We need a holder for the moving end of an energy chain in a wafer robot. The carriage it rides on rises 340 mm at 400 mm/s. The chain's end must sit with its middle on the turn axis, so that the cables can go straight on up the column.

Datum: the turn axis, with z = 0 at the top of the chain's end. A flat carriage plate, 10 mm thick, has its face at y = 25, with two 5.5 mm holes at x = −26 and −12, z = −22. The chain's end is 33 mm wide. Its back is centred at x = −8.8, y = 7.4, and faces 140° from the x axis, toward the plate. Two countersunk M4 × 12 screws come through its 3 mm wall, 6.5 mm to each side of the middle, at z = −8. Chain and cables pull with less than 10 N. Make 120 a year.

The chain's back stands at 50° to the plate's face, so the holder is in essence a wedge between two flat seats. With under 10 N on it, strength decides nothing; position and thread depth do.

It is one block milled from 6061-T6 bar, about 34 × 30 mm in plan and 30 high. The sloping seat is 33 mm wide, the same as the chain's end, and the back lies flat on the plate.

The 30 mm height comes from the threads. In plan an M4 hole from the slope runs across an M5 hole from the back. I set the two rows 14 mm apart in height, which leaves 9.5 mm of metal between them, and each row sits 8 mm from its end of the block.

The M4 threads are 11 deep for the 9 mm of screw that comes through the chain. The M5 threads are 12 deep. The threads are drilled in a jig.

The part in FreeCAD (millimetres):

```python
"""Chain anchor. The top of the chain's end, z = 0 in the brief, lies at z = 158 here; x and y are the brief's."""

import math
import FreeCAD as App
import Part
from FreeCAD import Vector

PITCH = {2.5: 0.45, 3: 0.5, 4: 0.7, 5: 0.8, 6: 1, 8: 1.25}


def polar(radius, angle, centre=(0, 0)):
    return centre[0] + radius * math.cos(math.radians(angle)), centre[1] + radius * math.sin(math.radians(angle))


def swung(x, y, way, centre=(0, 0)):
    """A point so far along a heading, and so far to its left."""
    return polar(y, way + 90, polar(x, way, centre))


CHEEK_W = 50
CROSS_Y = CHEEK_W / 2
CROSS_T = 10
CHAIN = (23, 33)
CHAIN_WAY, CHAIN_ENDS, CHAIN_BOLT_Y, CHAIN_BOLT_Z = -40, (158, 292), 6.5, 8
CHAIN_ANCHOR_X, CHAIN_ANCHOR_H, CHAIN_ANCHOR_BOLTS = -32, 30, [(-26, 136), (-12, 136)]


def drilled(shape, places, d, depth):
    return shape.cut([Part.makeCylinder(d / 2, depth, point, -normal) for point, normal in places])


def tapped(shape, places, size, depth):
    """Blind threads, drilled three pitches deeper."""
    shape = drilled(shape, places, size, depth)
    return drilled(shape, places, round(size - PITCH[size], 2), depth + 3 * PITCH[size])


CROSS_ANCHOR_BOLTS = [(Vector(x, CROSS_Y + CROSS_T, z), Vector(0, 1, 0)) for x, z in CHAIN_ANCHOR_BOLTS]


def chain_bolts(x, top, way):
    return [(Vector(x, s * CHAIN_BOLT_Y, top - CHAIN_BOLT_Z), Vector(way, 0, 0)) for s in (-1, 1)]


turn = App.Rotation(Vector(0, 0, 1), CHAIN_WAY)
CHAIN_ANCHOR_HOLES = [(turn.multVec(p), turn.multVec(n)) for p, n in chain_bolts(-CHAIN[0] / 2, CHAIN_ENDS[0], 1)]
CHAIN_ANCHOR_BACK_HOLES = [(p - n * CROSS_T, n) for p, n in CROSS_ANCHOR_BOLTS]

near, far = (swung(-CHAIN[0] / 2, s * CHAIN[1] / 2, CHAIN_WAY) for s in (-1, 1))
outline = [near, far, (far[0], CROSS_Y), (CHAIN_ANCHOR_X, CROSS_Y), (CHAIN_ANCHOR_X, near[1])]
profile = Part.makePolygon([Vector(x, y, CHAIN_ENDS[0]) for x, y in outline + outline[:1]])
anchor = Part.Face(profile).extrude(Vector(0, 0, -CHAIN_ANCHOR_H))
anchor = tapped(anchor, CHAIN_ANCHOR_HOLES, 4, 11)
anchor = tapped(anchor, CHAIN_ANCHOR_BACK_HOLES, 5, 12)

result = anchor
Part.show(result)
```
